A milled aluminium electronics box on a painting robot needs a seal under its flat lid.

- Box face: 240 by 330 mm outside, corner radius 12 mm, walls 6 mm wide, thickened inward to a 7 mm radius round each screw, with an 11 mm fillet wherever the wall's inner face meets such a thickening.
- Fourteen M5 screws, measured from the box's centre: (±113, 0), (±113, ±78), (±111, ±156) and (±30, ±158) mm.
- Round every screw stands a metal spacer, 8 mm across and 1.5 mm high, which sets the gap between box and lid.
- Nothing may hang into the opening, where the electronics tray goes in.
- Exposure: salt spray, sun and washing down. The lid comes off for service.
- 12 a year.

The spacers fix the closed gap at 1.5 mm, so the free choice is how much rubber to squeeze into it. A 2 mm sheet is compressed by 0.5 mm, or 25 percent, at every screw, however hard the screws are tightened.

EPDM stands weather, sun and salt water. For twelve pieces a year a laser cuts them from sheet, with no punching tool.

The gasket follows the whole box face, inside and out, so the seal is as wide as the metal allows and the opening stays clear. The holes are 8.2 mm, to drop over the 8 mm spacers. The narrowest rubber beside a hole is 7 - 4.1 = 2.9 mm. A single closed ring has no joints to leak.

The part in FreeCAD (millimetres):

```python
"""Lid gasket."""

import math
import FreeCAD as App
import Part
from FreeCAD import Vector

BOX_X = 240
BOX_Y = 330
BOX_WALL = 6
BOX_R = 12
BOX_BOSS = 7
BOX_INSIDE_R = 11
GASKET_T = 2
GASKET_STOP = 8
LID_X, LID_Y, LID_PITCH = BOX_X / 2 - BOX_BOSS, BOX_Y / 2 - BOX_BOSS, 78
LID_CORNERS = [(s * (LID_X - 2), t * (LID_Y - 2)) for s in (-1, 1) for t in (-1, 1)]
LID_SCREWS = [(s * LID_X, y) for s in (-1, 1) for y in (-LID_PITCH, 0, LID_PITCH)] + LID_CORNERS
DECK_SCREWS = [(x, y) for x in (-30, 30) for y in (-LID_Y, LID_Y)]


def level(points, z):
    """Places at (x, y) points on one height."""
    return [Vector(x, y, z) for x, y in points]


def drilled(shape, places, d, depth):
    return shape.cut([Part.makeCylinder(d / 2, depth, p - Vector(0, 0, depth)) for p in places])


def quarter_turn(v):
    return Vector(-v.y, v.x, 0)


def inside_round(boss, normal, side):
    """The round between a boss and a wall: its ends on the wall and the boss, and its middle."""
    wall = abs(normal.x) * (BOX_X / 2 - BOX_WALL) + abs(normal.y) * (BOX_Y / 2 - BOX_WALL)
    reach = BOX_BOSS + BOX_INSIDE_R
    across = wall - BOX_INSIDE_R - boss.dot(normal)
    along = side * math.sqrt(reach ** 2 - across ** 2)
    centre = boss + normal * across + quarter_turn(normal) * along
    to_boss = (boss - centre) * (1 / reach)
    middle = normal + to_boss
    middle.normalize()
    return (centre + normal * BOX_INSIDE_R,
            centre + middle * BOX_INSIDE_R,
            centre + to_boss * BOX_INSIDE_R)


def box_opening():
    """Inside the walls, round the bosses of the lid's screws."""
    edges = []
    first = last = None
    normal = Vector(-1, 0, 0)
    # counterclockwise, from the lower half of the left wall
    for point in sorted(LID_SCREWS + DECK_SCREWS, key=lambda p: math.atan2(p[1], p[0])):
        boss = Vector(point[0], point[1], 0)
        following = quarter_turn(normal) if point in LID_CORNERS else normal
        wall_in, middle_in, boss_in = inside_round(boss, normal, -1)
        wall_out, middle_out, boss_out = inside_round(boss, following, 1)
        inward = (normal + following) * -1
        inward.normalize()
        if last is None:
            first = wall_in
        else:
            edges.append(Part.LineSegment(last, wall_in).toShape())
        edges.append(Part.Arc(wall_in, middle_in, boss_in).toShape())
        edges.append(Part.Arc(boss_in, boss + inward * BOX_BOSS, boss_out).toShape())
        edges.append(Part.Arc(boss_out, middle_out, wall_out).toShape())
        last = wall_out
        normal = following
    edges.append(Part.LineSegment(last, first).toShape())
    return Part.Face(Part.Wire(edges))


gasket = Part.makeBox(BOX_X, BOX_Y, GASKET_T, Vector(-BOX_X / 2, -BOX_Y / 2, 0))
gasket = gasket.makeFillet(BOX_R, [e for e in gasket.Edges if e.BoundBox.ZLength > GASKET_T / 2])
gasket = gasket.cut(box_opening().extrude(Vector(0, 0, GASKET_T)))
gasket = drilled(gasket, level(LID_SCREWS + DECK_SCREWS, GASKET_T), GASKET_STOP + 0.2, GASKET_T)

result = gasket
Part.show(result)
```
